A plastic cap closes the end of a robot joint's housing, and this seal between them keeps out dust and splash to IP54, also after the cap has been off for service; 1000 are needed a year. The housing is a barrel, Ø180 outside and Ø168 inside, cut off at 20° to square, so its rim is an oval land of 191.6 by 180 mm outside and 178.8 by 168 mm inside. The cap's step stops 2 mm above this land, held there by four small screws in fixed posts, and its side wall stands 0.3 mm outside the barrel.

Four small screws in a plastic cap can't press a solid rubber ring evenly round an oval this long. Closed-cell foam needs little force and follows the cap's unevenness. I take it 3 mm thick, so the 2 mm gap squeezes it by a third.

It is die cut from sheet with an adhesive back and stuck to the housing's land, where it stays when the cap comes off. The shape is the land's own oval, drawn in by about half a millimetre so that the foam doesn't creep out under the cap's side wall: 190.6 by 179.1 mm outside. The strip is 4.2 mm wide at the sides and 4.5 mm at the long ends. That keeps it on the 6 mm land. It is laid 0.5 mm up the slope from the land's centre, flush with the land's outer edge at the high end and 1 mm inside it at the low end. The cap's side wall runs along the barrel, not square to the land, so at the low end it leans in by 1.1 mm over the foam's free height, and would catch a centred strip by 0.3 mm as the cap goes on.

CAD program (build123d, mm):

```python
"""Large gasket, drawn flat with its adhesive side at z = 0. Its centre goes 0.5 up the slope from the land's centre."""

import math
from collections import namedtuple
from types import SimpleNamespace as Sizes
from build123d import *

SLANT = 20  # of the cap's seam
GAP = 1  # between two links
PILOT = 3  # length of a centring recess
GASKET_T = 3
GASKET_W = 4.2
GASKET_IN = 0.45
BOARD_POST = 15
CAP_POST = 6
PLATE_T, BOARD_T = 3, 1.6
CARRIER_WALL, HUB_WEB, WINDING_GAP = 11, 10, 1
READER = (14, 26, 5)
READ_GAP = 0.5
CODE_T = 2
CODE_HUB = 5
Coupling = namedtuple("Coupling", "name r length band spigot screw count")
LARGE_PORT = Coupling("Large", 90, 20, 2, 82, (6, 16), 16)
Plug = namedtuple("Plug", "name bought w h socket grip poles pitch hole pad rows legs", defaults=(1, None))
POWER = Plug("Large power", "8 pitch, 2 poles, 50 A, 100 A peak, latching", 17, 9, 16, 8, 2, 8, 3.6, 6)
PHASES = Plug("Large motor", "7 pitch, 3 poles, 50 A, 100 A peak, blind-mating", 22, 8, 13, 9, 3, 7, 4, 6)


def joint_sizes(**given):
    """A joint's frame has z along its axis toward the cap, and x along its side port. This adds the stations of the stack."""
    j = Sizes(**given)
    j.r = j.port.r
    j.reach = j.port_seat + j.port.length + GAP  # to the nose of the next joint
    j.z_flange = -j.front - GAP - j.port.length
    j.z_output = -j.front - GAP - PILOT
    j.z_gear = j.z_output + j.gear.output_z
    j.z_seat = j.z_gear + j.carrier_flange
    j.z_stack = j.z_gear + j.gear.depth + 2 + j.motor.winding
    j.z_rotor_end = j.z_stack + j.motor.stack + 2
    j.z_input = j.z_rotor_end - HUB_WEB
    j.z_bearing = j.z_stack + j.motor.stack + j.motor.winding + WINDING_GAP
    j.z_brake = j.z_bearing + CARRIER_WALL
    j.z_plate = j.z_brake + j.pillar_h
    j.z_motor_code = j.z_plate - READER[2] - READ_GAP
    j.z_output_code = j.z_plate + PLATE_T + READER[2] + READ_GAP
    j.z_shaft_end = j.z_output_code + CODE_T + CODE_HUB
    j.z_board = j.z_plate + PLATE_T + BOARD_POST
    j.z_boss = j.z_board + BOARD_T + CAP_POST
    j.mouth = j.gear.od / 2 + 0.2
    j.code_r = j.rotor_bearing[0] / 2 + 10
    j.plate_r = j.carrier_d / 2 - 0.5
    j.board_r = j.column_r + 6
    j.lead_rim = max(j.board_r, j.carrier_d / 2) + 4  # where the thin leads rise past plate and board
    j.motor.emf = round(j.motor.rated / j.motor.amps * j.motor.rpm * math.pi / 30 * math.sqrt(2 / 3))  # peak volts between two leads at full speed
    j.rated = min(j.gear.average, int(j.motor.rated * j.gear.ratio * j.gear.efficiency))
    j.peak = min(j.gear.peak, int(j.motor.peak * j.gear.ratio * j.gear.efficiency))
    return j


LARGE = joint_sizes(
    name="Large", port=LARGE_PORT, front=96, port_seat=101, nose_r=87, wall=6, seam=63.5, blend=8, marks=((1,), (-1,)),
    cap=((-89.7, 34, 89.7, 99.3), (-88.4, 55, 88.6, 101.6), (-85.5, 72, 87, 103.6), (-79, 83, 85, 105.6), (-68, 93, 82, 108), (-54, 102, 75, 116)), crown=(5.5, 98, 6, 380, 8.5),
    gear=Sizes(size=40, ratio=120, nominal=382, average=586, peak=802, efficiency=0.65, od=168, flange=14, pcd=156, body=132, depth=40, output_z=31, output_d=112,
               output_pcd=100, output_count=16, m=6, screw=30, output_screw=20, shaft=52, bore=40, input_d=64, input_pcd=54, input_m=4, grams=(3450, 1250, 1640, 120, 90)),
    motor=Sizes(od=130, stack=33, winding=6.5, gap_d=98, bore=84, slots=24, poles=28, rated=7.8, peak=11, amps=42, milliohms=20, rpm=2420, lead=8, lead_r=57, plug=PHASES, grams=(945, 555, 535)),
    brake=Sizes(torque=10, od=102, length=20, pcd=90, screw=(4, 25), watts=20, grams=(820, 110)),
    rotor_bearing=(40, 52, 7), shaft_bearing=(30, 42, 7), shaft_bore=24, carrier_d=140, carrier_flange=6, gear_ring=14, flange_web=10,
    preload=45, pillars=(43, 22), pillar_h=33, code_bores=(38, 28), seal=(160, 170), column_r=62, power=POWER, cable_x=79.5, bridge_x=-38, heat_bar=Sizes(name="Heat bar", length=92))


def over_seam(gap):
    """A length square to the joint's axis, here a radius, stretched along the slanted seam."""
    return gap / math.cos(math.radians(SLANT))


def gasket_ovals(j):
    return [(over_seam(r), r) for r in (j.r - GASKET_IN, j.r - GASKET_IN - GASKET_W)]


j = LARGE

outer, inner = gasket_ovals(j)
with BuildPart() as gasket:
    with BuildSketch():
        Ellipse(*outer)
        Ellipse(*inner, mode=Mode.SUBTRACT)
    extrude(amount=GASKET_T)

result = gasket.part
```
